One robot arm carries a suction hose, a marker and a camera at once. Design the body that holds all three. Datum: the middle of the arm's adapter face; x forward, z up.

- Adapter: 63 mm round and 30 mm deep behind its face, four M4 threads on a 52 mm circle, at top, bottom and both sides. Vacuum arrives at its centre through a 3 mm hole with an O-ring.
- Hose: 48 mm outside, 42 inside, lying along y. Beyond y = 0 it has ribs, 56 mm across. Its end needs 18 mm of grip, from y = 0 to -18, about x = -6, z = 62. The vacuum must reach it.
- Marker arm: a 16 mm spigot, 20 mm long, along x at z = 12, from the front.
- Camera: a 24 mm cube stuck on at (32, -15, 59), looking forward.
- A stuck-on cable clip, 20 x 22 mm, at y = -46.

Loads: a 1 kg part on the hose, 0.5 bar of vacuum, 2 N on the marker. Ten a year.

The awkward part is the air's path from the adapter's centre to a hose 62 mm above it. A curved channel could be printed, but powder would stay in it and reach the vacuum line. So one straight 6.5 mm bore crosses the body, leaning 32 degrees. It is drilled clean from its open end, which is then plugged. Two short 4 mm ports join it to the adapter and to the floor of the hose's socket.

The rest is a 90 mm drum, 40 mm long, with each holder grown onto it: a socket for the hose with a 3 mm wall, a block for the camera, a flat pad for the clip and a 16.5 mm hole for the marker arm. The hose's socket reaches back beside the adapter and clears it by 3.5 mm.

Four M4 screws sit deep in the drum, on 5 mm of plastic. Powder printing in PA12 makes this shape in one light piece, without tooling. It is painted black.

The part in CadQuery (millimetres):

```python
"""Tool head. The origin lies 30 mm behind the middle of the adapter's face, which is at x = 30."""

import math
import cadquery as cq

PLUG_D = 10
CLEAR = 4.5  # M4
COUNTERBORE = 8
ADAPTER_L = 30
HEAD_D = 90
HEAD_END = 70
SWIVEL_Z = 12
HOSE_R = 24
HOSE_CUFF = 18
AIR_D, CROSS_D, CROSS_X, CROSS_LEAN, CROSS_PORT, CROSS_L = 3, 6.5, 39, 32, 63, 76
LEAN = math.radians(CROSS_LEAN)
CROSS_AT = cq.Plane((CROSS_X, 0, 0), (1, 0, 0), (0, -math.sin(LEAN), math.cos(LEAN)))
HEAD_CLIP = (41, -HEAD_D / 2 - 1, 0)
HOSE_START = (24, 0, 62)
CAMERA_AT = (HEAD_END - 8, -15, 59)
SCREW_RING_D, SCREW_GRIP = 52, 5


def block(lo, hi, r):
    """The box between two corners, with its edges along y rounded."""
    size = [b - a for a, b in zip(lo, hi)]
    return cq.Workplane("XY", origin=lo).box(*size, centered=False).edges("|Y").fillet(r)


head = (
    cq.Workplane("YZ", origin=(ADAPTER_L, 0, 0))
    .circle(HEAD_D / 2)
    .extrude(HEAD_END - ADAPTER_L)
    .faces(">X")
    .edges()
    .fillet(6)
)
head = head.union(cq.Workplane("XZ", origin=HOSE_START).circle(HOSE_R + 3).extrude(30))
head = head.union(block((ADAPTER_L + 2, -28, 30), (CAMERA_AT[0], -2, 74), 3))
clip_x, clip_y, clip_z = HEAD_CLIP
head = head.union(block((clip_x - 11, clip_y, clip_z - 11), (clip_x + 11, clip_y + 6, clip_z + 11), 3))
head = head.union(cq.Workplane(CROSS_AT).circle(PLUG_D / 2 + 3).extrude(CROSS_L))

# hose
head = head.cut(cq.Workplane("XZ", origin=HOSE_START).circle(HOSE_R + 5).extrude(-HEAD_D / 2))
head = head.cut(cq.Workplane("XZ", origin=HOSE_START).circle(HOSE_R + 0.1).extrude(HOSE_CUFF))

# swivel
head = head.cut(cq.Workplane("YZ", origin=(HEAD_END, 0, SWIVEL_Z)).circle(8.25).extrude(-21))

# air passages
head = head.cut(
    cq.Workplane("YZ", origin=(CROSS_X, 0, 0)).circle((AIR_D + 1) / 2).extrude(ADAPTER_L - CROSS_X)
)
port = CROSS_AT.toWorldCoords((0, 0, CROSS_PORT)).toTuple()
head = head.cut(cq.Workplane("XZ", origin=port).circle((AIR_D + 1) / 2).extrude(-HOSE_CUFF))
cross_mouth = cq.Workplane(CROSS_AT).workplane(offset=CROSS_L)
head = head.cut(cross_mouth.circle(CROSS_D / 2).extrude(-(CROSS_L + 3)))
head = head.cut(cross_mouth.circle(PLUG_D / 2).extrude(-6))

# head screws
head = head.cut(
    cq.Workplane("YZ", origin=(ADAPTER_L, 0, 0))
    .polarArray(SCREW_RING_D / 2, 0, 360, 4)
    .circle(CLEAR / 2)
    .extrude(SCREW_GRIP)
)
head = head.cut(
    cq.Workplane("YZ", origin=(ADAPTER_L + SCREW_GRIP, 0, 0))
    .polarArray(SCREW_RING_D / 2, 0, 360, 4)
    .circle(COUNTERBORE / 2)
    .extrude(HEAD_END - ADAPTER_L)
)

result = head
```
